- Carries a small gripper in front of a pneumatic slide.
- Datum: x from the front face of the slide's end plate, y from the centre plane, z from the table's top.
- Table, 28 mm wide, ending at x = −10: M4 threads at x = −26.5 and −16.5; a 3 mm dowel at (−21.5, 6), 4 mm high.
- The housing beside the table and the end plate are level with it. The bracket travels 30 mm over the housing without touching.
- End plate: M4 threads at y = ±8.5, z = −20.5.
- Gripper, 32 × 15 mm, pointing forward, axis at z = −7.5: M3 threads at (y, z) = (−8.2, −11) and (8.2, −4); 2.5 mm dowel holes at (−8.2, −4) and (8.2, −11).
- Worst load: 90 N along z, 68.5 mm ahead of the gripper's rear face.
- 500 a year.

Two faces at right angles are on offer, and the bracket uses both. A plate lies on the table, and an 8 mm leg is screwed flat against the end plate. The leg squares the bracket and sets it lengthwise. The table's dowel enters a 4 × 3 mm slot and sets it sideways only, so the two do not fight.

Only a pad 27 mm wide touches the table. The rest of the 32 mm plate is 0.4 mm higher and passes over housing and end plate.

The gripper sits on two dowels pressed into the leg. Its M3 screws come from behind in counterbores, so they go in before the leg meets the end plate.

The load bends the leg with 90 × 68.5 = 6.2 N m. Across the holes about 15.7 mm of width remains, giving 37 MPa. That suits 6061 aluminium, milled from a block in four set-ups. The plate's nose is chamfered 5.5 mm.

CAD program (CadQuery, mm):

```python
"""Tool bracket. A plate on the main table and a leg against the yoke, which is the slide's end plate; the gripper sits on two dowels in the leg, under the nose.

Drawn in the slide's frame: x = 0 lies 123.5 mm behind the end plate's front face, and z = 0 lies 27 mm below the table's top.
"""

import math
import cadquery as cq

CLEARANCE = {2.5: 2.9, 3: 3.4, 4: 4.5, 5: 5.5}
COUNTERBORE = {3: (5.8, 3.3), 4: (7.4, 4.3), 5: (9, 5.3)}  # across, deep: for ISO 4762 heads
DRILL_POINT = 140
RING_EDGE = 0.2
DOWEL_D = 3
SMALL_DOWEL_D = 2.5
DOWEL_DEPTH, DOWEL_PRESS = 4.6, 0.02
HEIGHT = 27
COVER_L, HOUSING_BASE_L = 25, 55  # a housing is its stroke longer
YOKE_GAP, YOKE_T = 3.5, 10
TABLE_W = 28
GAP = 0.4  # between housing and moving parts
YOKE_HOLES = [(y, z) for z in (6.5, 16.5) for y in (-8.5, 8.5)]  # M4

STROKE = 30
YOKE_X = COVER_L + HOUSING_BASE_L + STROKE + YOKE_GAP

ROW = [47 + 10 * k for k in range(7)]  # the main table's holes
TOOL_BOLTS = ROW[5:]
TOOL_DOWEL_AT = (sum(TOOL_BOLTS) / 2, 6)
TOOL_X, TOOL_W, TOOL_T, TOOL_CHAMFER, TOOL_NOSE = (89.5, 137.5), 32, 8.3, 2, 5.5
TOOL_LEG_X, TOOL_LEG_W, TOOL_LEG_Z = (YOKE_X + YOKE_T, 131.5), 24, 3
TOOL_LEG_SCREWS = YOKE_HOLES[:2]
TOOL_SLOT_L = DOWEL_D + 1
TOOL_PAD_END, TOOL_PAD_W, TOOL_Z = YOKE_X - 1, TABLE_W - 1, HEIGHT + GAP  # only a pad lies on the table; the plate clears the housing
GRIP_T = 15
GRIP_AXIS_Z = HEIGHT - GRIP_T / 2
GRIP_SCREWS = [(side * 8.2, side * 3.5) for side in (-1, 1)]
GRIP_DOWELS = [(y, -z) for y, z in GRIP_SCREWS]


def point_l(d):
    return d / 2 / math.tan(math.radians(DRILL_POINT / 2))


def drill(d, depth, lead):
    """A blind hole that ends in the drill's point, with a lead-in. It enters at the origin and runs along -x."""
    return (
        cq.Workplane("XY")
        .polyline([(0, 0), (0, d / 2 + lead), (-lead, d / 2), (-depth, d / 2), (-depth - point_l(d), 0)])
        .close()
        .revolve(360, (0, 0), (1, 0))
    )


(rear, front), top = TOOL_LEG_X, HEIGHT + TOOL_T
leg_t = front - rear

# plate
bracket = (
    cq.Workplane("XY", origin=(sum(TOOL_X) / 2, 0, TOOL_Z))
    .rect(TOOL_X[1] - TOOL_X[0], TOOL_W)
    .extrude(top - TOOL_Z)
    .edges("|Z and <X")
    .chamfer(TOOL_CHAMFER)
)
for x, size in zip(TOOL_X, (TOOL_CHAMFER, TOOL_NOSE)):
    bracket = bracket.cut(cq.Workplane("XZ", origin=(x, 0, top)).polygon(4, 2 * size).extrude(TOOL_W, both=True))

# pad and leg
pad = (
    cq.Workplane("XY", origin=((TOOL_X[0] + TOOL_PAD_END) / 2, 0, HEIGHT))
    .rect(TOOL_PAD_END - TOOL_X[0], TOOL_PAD_W)
    .extrude(GAP)
)
leg = (
    cq.Workplane("XY", origin=((rear + front) / 2, 0, TOOL_LEG_Z))
    .rect(leg_t, TOOL_LEG_W)
    .extrude(TOOL_Z - TOOL_LEG_Z)
)
bracket = bracket.union(pad).union(leg)

# table bolts and dowel slot
table = cq.Workplane("XY", origin=(0, 0, HEIGHT))
bolts = table.pushPoints([(x, 0) for x in TOOL_BOLTS]).circle(CLEARANCE[4] / 2).extrude(TOOL_T)
slot = table.pushPoints([TOOL_DOWEL_AT]).slot2D(TOOL_SLOT_L, DOWEL_D).extrude(DOWEL_DEPTH)
bracket = bracket.cut(bolts).cut(slot)

# yoke screws
leg_screws = (
    cq.Workplane("YZ", origin=(rear, 0, 0))
    .pushPoints(TOOL_LEG_SCREWS)
    .circle(CLEARANCE[4] / 2)
    .extrude(leg_t)
)
bracket = bracket.cut(leg_screws)

# gripper screws, with their heads at the rear, and dowels
head_d, head_depth = COUNTERBORE[3]
grip = cq.Workplane("YZ", origin=(rear, 0, GRIP_AXIS_Z)).pushPoints(GRIP_SCREWS)
bracket = bracket.cut(grip.circle(CLEARANCE[3] / 2).extrude(leg_t))
bracket = bracket.cut(
    cq.Workplane("YZ", origin=(rear, 0, GRIP_AXIS_Z)).pushPoints(GRIP_SCREWS).circle(head_d / 2).extrude(head_depth)
)
dowel_hole = drill(SMALL_DOWEL_D - DOWEL_PRESS, DOWEL_DEPTH, RING_EDGE)
for y, z in GRIP_DOWELS:
    bracket = bracket.cut(dowel_hole.translate((front, y, GRIP_AXIS_Z + z)))

result = bracket
```
